Leg cuffs on our exoskeleton hang from a flat aluminium bar, 46 wide and 8 thick, that crosses the edge of a leg link. The therapist slides the bar up to 30 mm to suit the patient and locks it with a knob. The knob must not have to resist the cuff's leverage; your part does that.

The link's edge is flat and 27 mm wide. The knob's M6 stud screws into its middle, through a slot in the bar. Its 12 mm collar presses on the bar through a washer of the same diameter. Two more M6 threads lie 29 mm to either side of the stud, along the link. In the worst case the cuff pushes or pulls the bar with 520 N at right angles to that flat edge, 136 mm from the link's middle. Hands and clothing touch the part. Thigh and shin use the same one: 600 a year.

The bar pries like a lever under whatever bridges it. With 27 mm of support, the bridge takes 520 × (122.5 / 27 + 1) = 2,880 N at its edge.

So the part is a block of 6061-T6, 72 × 27 × 16 mm, as wide as the link's edge to give the longest support. A groove of 46.4 by 8.3 mm lets the bar slide with little play. That leaves a 7.7 mm roof. Beside the knob's hole, with the load spread over the bar's width, it bends with 25 N m and sees about 185 MPa if the strips on both sides share the load; the alloy yields near 240 to 275. The strip nearer the cuff takes more, so this needs a load test.

The 13 mm hole in the middle lets collar and washer through, so the knob clamps the bar directly and never pulls on the roof. An M6 screw passes through each foot. Milling makes the groove in one straight pass. The four upright corners are rounded to 6 mm for hands and clothing, and the block is anodised. The outer rim of the top, where hands and clothing meet it too, has a 1 mm round all the way along: plain milling would leave a sharp, square edge there.

The part in CadQuery (millimetres):

```python
"""Cuff saddle."""

import cadquery as cq

HALF = 13.5
KNOB_COLLAR = (12, 8)
CARRIER_W = 46
CARRIER_T = 8
SADDLE, SADDLE_SCREWS = (72, 2 * HALF, 16), [(-29, 0), (29, 0)]
CLEAR = {2: 2.4, 3: 3.4, 4: 4.5, 5: 5.5, 6: 6.6, 8: 9, 10: 11, 12: 13.5}

length, width, h = SADDLE

channel = cq.Workplane("XY").box(
    CARRIER_W + 0.4, 2 * width, CARRIER_T + 0.3, centered=(True, True, False)
)

result = (
    cq.Workplane("XY")
    .box(length, width, h, centered=(True, True, False))
    .edges("|Z")
    .fillet(6)
    .faces(">Z")
    .edges()
    .fillet(1)  # hands and clothing meet the top's rim
    .cut(channel)
    .copyWorkplane(cq.Workplane("XY", origin=(0, 0, h)))
    .pushPoints([(0, 0)])
    .hole(KNOB_COLLAR[0] + 1)
    .pushPoints(SADDLE_SCREWS)
    .hole(CLEAR[6])
)
```
